Wanted: a spacer that ties the two side cheeks of a drone's nose together below the camera, so that they stay parallel and a knock on one is shared by both.

- Distance between the cheeks' inner faces: 19 mm.
- Each cheek is 6 mm thick here. An M2.5x10 screw passes through it into the spacer from either side.
- The camera's tilt axis lies 11.5 mm behind and 11 mm above the spacer's axis. The lens is 14 mm across and reaches 13.5 mm ahead of the tilt axis. It tilts from 8° below level to 58° above and must not touch.
- The spacer is in plain view at the nose and sees weather.
- 20,000 a year.

The length is given, 19 mm between faces, so the choices are the diameter and the ends. A round bar of 6061-T6 is turned from stock, faced at both ends and coloured gold, as it shows.

Each screw has 10 - 6 = 4 mm left inside the bar. The M2.5 threads are 5.5 deep in holes drilled to 7, so the screws clamp before they run out of thread. About 4 mm stays solid in the middle.

The diameter is 4.5, which leaves 1 mm of wall round the thread, and the middle 6 mm of the length is turned down to 3.5 for the lens. With the camera level, the lens's underside lies 7 below its axis, so the gap to this waist is 11 - 7 - 1.75 = 2.25 mm, and it grows as the camera tilts up. At 8° below level the bar's axis lies 11 cos 8° - 11.5 sin 8° = 9.29 below the lens's, and a plain 4.5 bar would leave a gap of only 9.29 - 7 - 2.25 = 0.04 mm. The screws' play in their holes takes that up, so the lens could touch it. The waist makes the gap 9.29 - 7 - 1.75 = 0.54 mm. At the waist's ends, 3 mm off the middle, the round lens lies 0.68 higher, so it clears the full diameter by 0.72 mm. The waist begins 6.5 from each face, 1 mm past the threads, and leaves the wall round them as it is. The end edges are broken by 0.3, so the flat faces set the cheeks square.

The part in build123d (millimetres):

```python
"""Crossbar."""

import math
from build123d import *

BREAK = 0.3
CAMERA_WIDE = 19  # standard micro camera, an M2 brass insert in each side
BAR_D = 4.5
BAR_THREAD = 5.5
BAR_HOLE = 7
WAIST_D = 3.5  # clears the lens at 8 degrees below level
WAIST_LONG = 6  # begins past the threads


def outline(corners):
    """A face from its corners, each (x, y) or (x, y, radius)."""
    spots, bends = [Vector(c[0], c[1]) for c in corners], []
    for k, corner in enumerate(corners):
        here, radius = spots[k], corner[2] if len(corner) > 2 else 0
        back, on = (spots[k - 1] - here).normalized(), (spots[(k + 1) % len(spots)] - here).normalized()
        half = math.radians(back.get_angle(on)) / 2
        if radius:
            run = radius / math.tan(half)
            bends.append((here + back * run, here + (back + on).normalized() * (radius / math.sin(half) - radius), here + on * run))
        else:
            bends.append((here,))
    edges = []
    for bend, following in zip(bends, bends[1:] + bends[:1]):
        if len(bend) == 3:
            edges.append(Edge.make_three_point_arc(*bend))
        edges.append(Edge.make_line(bend[-1], following[0]))
    face = Face(Wire(edges))
    return face if face.normal_at().Z > 0 else -face


def blind(d, thread, depth, pitch):
    """The profile of a tapped blind hole from its mouth to the drill's point, as (radius, depth)."""
    core = (d - pitch) / 2
    return [(d / 2, 0), (d / 2, thread), (core, thread), (core, depth), (0, depth + 0.6 * core)]


d = BAR_D
length = CAMERA_WIDE
hole = blind(2.5, BAR_THREAD, BAR_HOLE, 0.45)

r = d / 2
start, end = (length - WAIST_LONG) / 2, (length + WAIST_LONG) / 2
waist = [(r, start), (WAIST_D / 2, start), (WAIST_D / 2, end), (r, end)]
with BuildPart() as part:
    with BuildSketch(Plane.XZ):
        add(outline(hole[::-1] + [(r - BREAK, 0), (r, BREAK), *waist, (r, length - BREAK), (r - BREAK, length)] + [(x, length - z) for x, z in hole]))
    revolve(axis=Axis.Z)

result = part.part
```
